Job: the motor pinion for the forearm roll of a welding robot, 400 a year.

Measure from the motor's flange face, along its shaft. The shaft is 14 in diameter, with a shoulder at 5, its end at 30, a 5 mm key and an M5 thread in the end. The mating gear has 75 teeth of module 1 and a 20° pressure angle, and lies from 18 to 28 at a fixed centre distance of 58.5. It is of tempered steel, about 30 HRC, and its teeth are cut 0.05 thinner than nominal. The motor gives 1.27 N m, with peaks of 3.9, and turns at up to 5,100 rpm in both directions. The pair runs in grease. Play at the teeth shows at the torch, so keep it small, but the pair must never bind. The pinion is fitted to the motor first, and must then pass through the housing's 50 mm motor pilot bore. We cannot grind teeth.

At 58.5 centres, a 75-tooth gear of module 1 leaves 42 teeth. The tip circle is 44, so the pinion passes the 50 bore on its motor.

The teeth run from 17 to 31 and overlap the 10 mm gear on both sides. At peak torque the tooth force is 3.9 / 0.021 = 186 N, which is light. Wear decides the material, as the pinion turns 1.8 times for each turn of the gear. I use 16MnCr5, turned, broached, hobbed and case-hardened. The bore is ground afterwards, so that it runs true on the shaft. The tooth gaps are cut 0.05 wider than nominal, to leave running play at fixed centres: 0.1 in all, with the gear's own 0.05.

A 26 mm hub fills the space back to the shaft's shoulder. The far end stands 1 mm proud of the shaft, so a washer under the M5 screw clamps the pinion and not the shaft.

The part in CadQuery (millimetres):

```python
"""Roll pinion."""

import math
import cadquery as cq

ROLL_GEARS = (1, 42, 75)
ROLL_BACKLASH = 0.05
SHAFT_SHOULDER = 5  # of the motor shafts, from the flange face
SHAFT = 14
HUB = 26
TEETH_FROM, TEETH_TO = 17, 31
LEAD = 0.3

module, count = ROLL_GEARS[:2]
tip_radius = module * (count + 2) / 2


def keyway(shaft):
    """DIN 6885: the width of the keyway, and its reach from the axis."""
    return (6, shaft / 2 + 2.8) if shaft > 17 else (5, shaft / 2 + 2.3) if shaft > 12 else (3, shaft / 2 + 1.4)


def tooth_gap(module, count, backlash, height):
    """The gap between two 20 degree involute teeth, on +x."""
    pitch, pressure = module * count / 2, math.radians(20)
    base, root, tip = pitch * math.cos(pressure), pitch - 1.25 * module, pitch + 1.25 * module

    def flank(radius, side):
        roll = math.acos(base / radius)
        half = (math.pi * module / 2 + backlash) / (2 * pitch) + math.tan(roll) - roll - math.tan(pressure) + pressure
        return radius * math.cos(half), side * radius * math.sin(half)

    return (
        cq.Workplane("XY")
        .moveTo(*flank(root, 1))
        .threePointArc(flank(pitch, 1), flank(tip, 1))
        .lineTo(*flank(tip, -1))
        .threePointArc(flank(pitch, -1), flank(root, -1))
        .close()
        .extrude(height)
    )


# hub, gear blank and bore, with a lead-in chamfer on each open edge
body = (
    cq.Workplane("XZ")
    .polyline([
        (SHAFT / 2 + LEAD, SHAFT_SHOULDER),
        (HUB / 2 - LEAD, SHAFT_SHOULDER),
        (HUB / 2, SHAFT_SHOULDER + LEAD),
        (HUB / 2, TEETH_FROM),
        (tip_radius - LEAD, TEETH_FROM),
        (tip_radius, TEETH_FROM + LEAD),
        (tip_radius, TEETH_TO - LEAD),
        (tip_radius - LEAD, TEETH_TO),
        (SHAFT / 2 + LEAD, TEETH_TO),
        (SHAFT / 2, TEETH_TO - LEAD),
        (SHAFT / 2, SHAFT_SHOULDER + LEAD),
    ])
    .close()
    .revolve(360, (0, 0, 0), (0, 1, 0))
)

# teeth
gap = tooth_gap(module, count, ROLL_BACKLASH, TEETH_TO - TEETH_FROM).translate((0, 0, TEETH_FROM)).val()
gaps = cq.Workplane("XY").polarArray(0, 0, 360, count).eachpoint(lambda place: gap.moved(place))
body = body.cut(gaps)

# keyway
wide, reach = keyway(SHAFT)
key = (
    cq.Workplane("XY", origin=(0, 0, SHAFT_SHOULDER))
    .box(reach, wide, TEETH_TO - SHAFT_SHOULDER, centered=(False, True, False))
)

result = body.cut(key)
```
